A small petrol tank stands in an open-ended aluminium box in a combat robot's wheel well. Please design the plate that closes the box from below and carries the tank.

Datum: the box's centre, y along its length. The box is 80 × 160 outside with a 3 mm wall, and is welded to a frame rail along one long side, so nothing may stand out there. The tank, 73 × 153, rests on a foam pad of 55 × 129 in the middle. A lid on top is pulled down by two long M5 screws outside the box, at y = ±86; they end in your plate, and must tighten without a spanner below. The front tyre is 106 from the centre.

Spilt petrol must run out at once. The full tank weighs 0.5 kg and sees 22 g in a crash, about 105 N. We build one a year.

The plate is welded to the box and otherwise flat, so it is laser-cut from 2 mm 5052-H32, which welds well.

It follows the box's 80 × 160 outline, flush on the long sides. At each end an ear 22 mm wide runs out 13 mm to take the lid's screw, which leaves 13 mm to the tyre. If the crash load lifts the tank, each ear bends under 52 N at 6 mm from the box: 52 × 6/14.7 mm³ = 21 MPa, far below yield. Tightening is the harder load: at the usual 5 N m an M5 screw pulls about 5 kN, but beside the weld the sheet keeps only 90 MPa or so of its 193 MPa yield, and an ear bends for good there at 90 × 14.7/6 = 220 N. So turn the screws only until the lid meets the box, with 0.15 N m at most, and let threadlocker hold them. That is about 150 N, or 150 × 6/14.7 = 61 MPa, and leaves a third of the 90 MPa for friction, which makes the pull scatter.

Self-clinching M5 nuts pressed into 6.4 mm holes give the screws a thread that needs no spanner. They go in from below, so the screws' pull seats them.

Four drains, also 6.4 mm and laser-cut with the outline, lie in the corners at x = ±31.5, y = ±71.5. There they are inside the box wall but clear of the pad, which would otherwise block them.

CAD program (CadQuery, mm):

```python
"""Tank floor."""

import cadquery as cq

SIDES = (1, -1)
TANK = (73, 153, 64)
TANK_BOX = (80, 160)
TANK_FLOOR_T = 2
TANK_EAR = (22, 6, 7)


def corners(x, y):
    return [(x * a, y * b) for a in SIDES for b in SIDES]


CLINCH = {4: (5.4, 7.9), 5: (6.4, 8.7)}  # hole and body of self-clinching nuts
TANK_SCREWS = [(0, s * (TANK_BOX[1] / 2 + TANK_EAR[1])) for s in SIDES]
TANK_DRAINS = corners(TANK[0] / 2 - 5, TANK[1] / 2 - 5)


def tank_plate(thickness, *holes):
    """It covers an end of the box and has an ear for each screw; holes are (places, diameter)."""
    y, ear, end = TANK_BOX[1] / 2, TANK_EAR[0] / 2, TANK_BOX[1] / 2 + sum(TANK_EAR[1:])
    ear_roots = cq.selectors.BoxSelector((-ear - 1, -y - 1, 0), (ear + 1, y + 1, thickness))
    plate = (
        cq.Workplane("XY")
        .rect(*TANK_BOX)
        .extrude(thickness)
        .union(cq.Workplane("XY").rect(2 * ear, 2 * end).extrude(thickness))
        .edges("|Z and (<Y or >Y)")
        .fillet(8)
        .edges("|Z")
        .edges(ear_roots)
        .fillet(3)
    )
    for places, d in holes:
        plate = plate.cut(cq.Workplane("XY").pushPoints(places).circle(d / 2).extrude(thickness))
    return plate


result = tank_plate(TANK_FLOOR_T, (TANK_SCREWS, CLINCH[5][0]), (TANK_DRAINS, CLINCH[5][0]))
```
